- Connects a glove's air hose to its pump unit. Pulling it out is also how the wearer releases the pressure, with one weak hand out of use.
- Datum: the socket's face. Socket bore 8 mm; the plug may reach 14 mm in.
- The socket's latch drops into a groove 2 mm wide and 6.2 mm across, centred 3 mm inside the face.
- Sealing is by an O-ring of 5.5 mm bore and 1.5 mm cord, carried on the plug.
- Hose: 7 mm outside, 4 mm bore, pushed on without a clamp.
- Air from −60 to +100 kPa, 150 at relief, which pushes the plug out with 0.15 × 50 mm² = 7.5 N.
- Plugged in and out daily; 20,000 a year.

A plug used every day wants a slippery, tough plastic, so this is acetal, injection-moulded in one piece.

The spigot is 7.8 mm across and 12 mm long, 0.1 mm clear of the socket all round. The latch groove sits where the socket asks for it and takes the 7.5 N. Further in, 8 mm from the face, the O-ring lies in a groove 5.7 mm across. That leaves 1.15 mm for the 1.5 mm cord, a squeeze of about 22% once the ring is stretched into place. The groove is 2.1 mm wide, so the cord has room to spread, and the spigot's end is bevelled to lead in.

For the hand there is a 12 mm grip, 7.6 mm across between two 11 mm flanges, so fingers pull on an edge and need not squeeze.

The hose goes over a barb of 4.9 mm at the crest. Two pins form the bore: 2.5 mm through the barb and 3.4 mm through the spigot, which keeps the thick end from sinking. Under the O-ring 1.2 mm of wall remains.

CAD program (OpenSCAD, mm):

```openscad
// Hose plug, along X. X = 0 is the barb's shoulder; the socket's face is at X = 12, and the spigot runs on into the socket from there.

$fn = 96;
eps = 0.01;

DRAFT = 0.6;
WALL = 1.4;
BORE = 2.5;
BARB_D = 4.3;
BARB_CREST = 4.9;
BARB_ROOT = 2.5;
BARB_LONG = 6;
PLUG_D = 7.8;  // spigot for the pump unit's 8 mm latching socket
PLUG_LONG = 12;
PLUG_BORE = 3.4;
LATCH_D = 6.2;  // the socket's latch drops in here
LATCH_WIDE = 2;
LATCH_AT = 15;
PLUG_GRIP = 12;
GRIP_D = 7.6;
GRIP_FLANGE_D = 11;
GROOVE_D = 5.7;
GROOVE_WIDE = 2.1;
GROOVE_AT = 20;

// A solid of revolution about X, from its line [x, radius].
module turned(points) {
    rotate([0, 90, 0])
        rotate_extrude()
            polygon(concat(
                [[0, points[0][0]]],
                [for (p = points) [p[1], p[0]]],
                [[0, points[len(points) - 1][0]]]
            ));
}

// The line of a barb that stands on a shoulder at x.
function barb(x) = [
    [x - BARB_LONG, BARB_D / 2],
    [x - BARB_ROOT - 0.4, BARB_CREST / 2],
    [x - BARB_ROOT - 0.1, BARB_CREST / 2],
    [x - BARB_ROOT, BARB_D / 2],
    [x, BARB_D / 2]
];

// A bore of that diameter at its mouth, with the draft of its pin.
module core_pin(mouth, tip, diameter = BORE) {
    way = sign(tip - mouth);
    turned([
        [mouth - way * eps, diameter / 2 + eps * tan(DRAFT)],
        [tip, diameter / 2 - abs(tip - mouth) * tan(DRAFT)]
    ]);
}

module hose_plug_pins() {
    core_pin(-BARB_LONG, 2 + eps);  // runs into the wider bore
    core_pin(PLUG_GRIP + PLUG_LONG, 2, PLUG_BORE);
}

flange = GRIP_FLANGE_D / 2;
grip = GRIP_D / 2;
spigot = PLUG_D / 2;
end = PLUG_GRIP + PLUG_LONG;

function groove(at, wide, diameter) = [
    [at - wide / 2, spigot],
    [at - wide / 2, diameter / 2],
    [at + wide / 2, diameter / 2],
    [at + wide / 2, spigot]
];

finger_grip = [
    [0, flange],
    [WALL, flange],
    [WALL + 0.1, grip],
    [PLUG_GRIP - WALL - 0.1, grip],
    [PLUG_GRIP - WALL, flange],
    [PLUG_GRIP, flange],
    [PLUG_GRIP + 0.05, spigot]
];

line = concat(
    barb(0),
    finger_grip,
    groove(LATCH_AT, LATCH_WIDE, LATCH_D),
    groove(GROOVE_AT, GROOVE_WIDE, GROOVE_D),
    [[end - 0.8, spigot], [end, spigot - 0.6]]
);

difference() {
    turned(line);
    hose_plug_pins();
}
```
